A sliding beam runs on a profile rail along the top of an aluminium channel. The channel's wall is too thin to carry the rail, so a piece must be added behind it.

Datum: the wall's front face and its top edge.
- The channel is 756 mm long. Its wall is 6.35 mm thick, with a recess 1.5 mm deep along the inner top edge; the recess's floor is 12.2 mm down.
- The rail is 15 mm wide and as long as the channel. Its centreline is 15.9 mm behind the front face, and its underside is level with the top edge.
- The rail has 13 M4 screws at 60 mm pitch about the middle, which reach 10.3 mm below it.
- One guide block presses down with up to 500 N.
- Another slide passes in front of the wall, so nothing may stand out there. A belt clamp passes 31.8 mm behind the front face.

Yearly need: 100.

This is a straight support, so I saw it from aluminium flat bar. Only the two faces that matter, top and front, need facing.

The section is 18.55 x 12.2 mm. Its front lies in the recess, 4.85 mm behind the wall's face, and its back ends flush with the rail's rear edge at 23.4 mm. That leaves 8 mm to the belt clamp. The height fills the recess, so the ledge below takes the downward load.

Thirteen M4 threads go right through, 1.8 mm behind the bar's middle, under the rail's centreline. The rail's screws get their full 10.3 mm.

The rail sits 11 mm behind the wall's support, so 500 N tries to roll the bar backward with 5.5 N m. Six M4 threads in the front face, 6.1 mm above the ledge, hold it with about 0.9 kN. They take countersunk screws through the wall, which keeps its front clear. They lie at ±85, ±200 and ±315 mm, at least 15 mm from any rail screw.

CAD program (FreeCAD, mm):

```python
"""Rail bar.

The origin is the bar's middle, 14.1 mm behind the wall's front face and 6.1 mm below its top edge; y points to the rear, z up.
"""

import FreeCAD as App
import Part
from FreeCAD import Vector

FRONT = Vector(0, -1, 0)
UP = Vector(0, 0, 1)
INCH = 25.4
PITCH = {3: 0.5, 4: 0.7, 5: 0.8, 6: 1, 8: 1.25}
RAIL_W = 15
RAIL_PITCH = 60
LOW_BLOCK_H = 24
SECTION_WALL = INCH / 4
SEAT = 0.5
LEDGE = 1.5
BEAM_Y = RAIL_W - SEAT
WEB_REAR = BEAM_Y + SECTION_WALL - SEAT
CHANNEL_L = 756
CHANNEL_SEAT = WEB_REAR + LOW_BLOCK_H
CHANNEL_FRONT = CHANNEL_SEAT - SEAT
RAIL_BAR_W, RAIL_BAR_H, RAIL_BAR_X = 0.75 * INCH - SEAT, INCH / 2 - SEAT, (-315, -200, -85, 85, 200, 315)
RAIL_BAR_Y = CHANNEL_FRONT + SECTION_WALL - LEDGE + RAIL_BAR_W / 2
TOP_RAIL_Y = RAIL_BAR_Y + (RAIL_BAR_W - RAIL_W) / 2


def rail_holes(length):
    count = (length - 12) // RAIL_PITCH + 1
    return [(k - (count - 1) / 2) * RAIL_PITCH for k in range(count)]


def drilled(shape, d, depth, face, points):
    """Holes from points on a face that looks along face."""
    return shape.cut([Part.makeCylinder(d / 2, depth, p, face * -1) for p in points])


def blind(shape, d, depth, face, points):
    """Holes that end in the drill's point."""
    shape = drilled(shape, d, depth, face, points)
    return shape.cut([Part.makeCone(d / 2, 0, 0.3 * d, p - face * depth, face * -1) for p in points])


def tapped(shape, m, depth, face, points):
    """Blind threads, drilled three pitches deeper."""
    shape = blind(shape, m - PITCH[m], depth + 3 * PITCH[m], face, points)
    return drilled(shape, m, depth, face, points)


bar = Part.makeBox(CHANNEL_L, RAIL_BAR_W, RAIL_BAR_H, Vector(-CHANNEL_L / 2, -RAIL_BAR_W / 2, -RAIL_BAR_H / 2))
bar = drilled(bar, 4, RAIL_BAR_H, UP, [Vector(x, TOP_RAIL_Y - RAIL_BAR_Y, RAIL_BAR_H / 2) for x in rail_holes(CHANNEL_L)])
bar = tapped(bar, 4, 13, FRONT, [Vector(x, -RAIL_BAR_W / 2, 0) for x in RAIL_BAR_X])

result = bar
Part.show(result)
```
